- First gear of a miniature servo's train, on the motor's shaft.
- Shaft: 0.6 mm, ending 1.8 above the motor's face. Its last 1.1 mm is knurled, 0.64 over the ridges.
- Driven wheel: brass, 36 teeth, module 0.15, 20° pressure angle, profile shift -0.3. Centre distance 3.46; its 0.3 face starts 1.02 above the motor's face and can rise 0.15.
- Reduction wanted: 3.6:1.
- The motor goes in from below with this gear fitted, through a 2.2 hole.
- 40,000 rpm; 0.082 mN·m at stall; greased.
- The firm's hobs start at module 0.3. Drawn sections can be ordered.
- 100,000 a year.

A 3.6:1 step against 36 teeth means 10 teeth. Module 0.15 is too fine for the hobs, so the teeth come ready on drawn brass wire; a lathe only drills and parts it. Free-cutting C360 suits that, as nothing is formed afterwards.

- Profile shift +0.3 strengthens the roots of so few teeth and balances the wheel's -0.3. The tips measure 1.89 and pass the 2.2 hole.
- The bore is a plain 0.55. The knurl's ridges bite 0.045 into each side and carry the torque without glue. The wall up to the tooth roots is 0.33.
- The length is 1.0. Pressed on to stand 0.75 above the motor's face, it overlaps the wheel at both ends, even when the wheel rises 0.15.

CAD program (build123d, mm):

```python
"""Motor pinion. Its lower end lies on z = 0, which is 0.75 above the motor's face."""

from math import acos, cos, pi, radians, sin, tan
from build123d import *

MOTOR_PINION = (0.15, 10, 0.3)
WHEEL = (0.15, 36, -0.3)
OUTPUT_GEAR = (0.2, 27, -0.35)
PRESSURE_ANGLE = 20
PINION_THINNING = 0.01
WHEEL_THINNING = 0.02


def tip_d(gear):
    module, teeth, shift = gear
    return module * (teeth + 2 + 2 * shift)


def root_d(gear):
    module, teeth, shift = gear
    return module * (teeth - 2.5 + 2 * shift)


MOTOR_PINION_L = 1.0
MOTOR_PINION_BORE = 0.55


def polar(r, angle):
    return r * cos(angle), r * sin(angle)


def half_tooth(gear, r, socket=False):
    """Half the angle that a tooth, or the groove that takes it, spans at radius r; below the base circle the flank is radial."""
    module, teeth, shift = gear
    thinner = 0 if socket else WHEEL_THINNING if gear in (WHEEL, OUTPUT_GEAR) else PINION_THINNING
    pressure = radians(PRESSURE_ANGLE)
    here = acos(min(1, module * teeth / 2 * cos(pressure) / r))
    thickness = module * (pi / 2 + 2 * shift * tan(pressure)) - thinner
    return thickness / (module * teeth) + tan(pressure) - pressure - tan(here) + here


def toothed(gear):
    """The face of an involute gear, with a tooth on +X."""
    module, teeth, _ = gear
    root, tip = root_d(gear) / 2, tip_d(gear) / 2
    foot = max(root, module * teeth / 2 * cos(radians(PRESSURE_ANGLE)))
    flank = (foot, (foot + tip) / 2, tip)
    with BuildSketch(mode=Mode.PRIVATE) as face:
        with BuildLine():
            for k in range(teeth):
                at, step = 2 * pi * k / teeth, 2 * pi / teeth
                for side in (-1, 1):
                    ThreePointArc(*[polar(r, at + side * half_tooth(gear, r)) for r in flank])
                    if foot > root:
                        Line(*[polar(r, at + side * half_tooth(gear, foot)) for r in (root, foot)])
                land, wide = half_tooth(gear, tip), half_tooth(gear, foot)
                ThreePointArc(polar(tip, at - land), polar(tip, at), polar(tip, at + land))
                ThreePointArc(polar(root, at + wide), polar(root, at + step / 2), polar(root, at + step - wide))
        make_face()
    return face.sketch


with BuildPart() as pinion:
    with BuildSketch():
        add(toothed(MOTOR_PINION))
        Circle(MOTOR_PINION_BORE / 2, mode=Mode.SUBTRACT)
    extrude(amount=MOTOR_PINION_L)

result = pinion.part
```
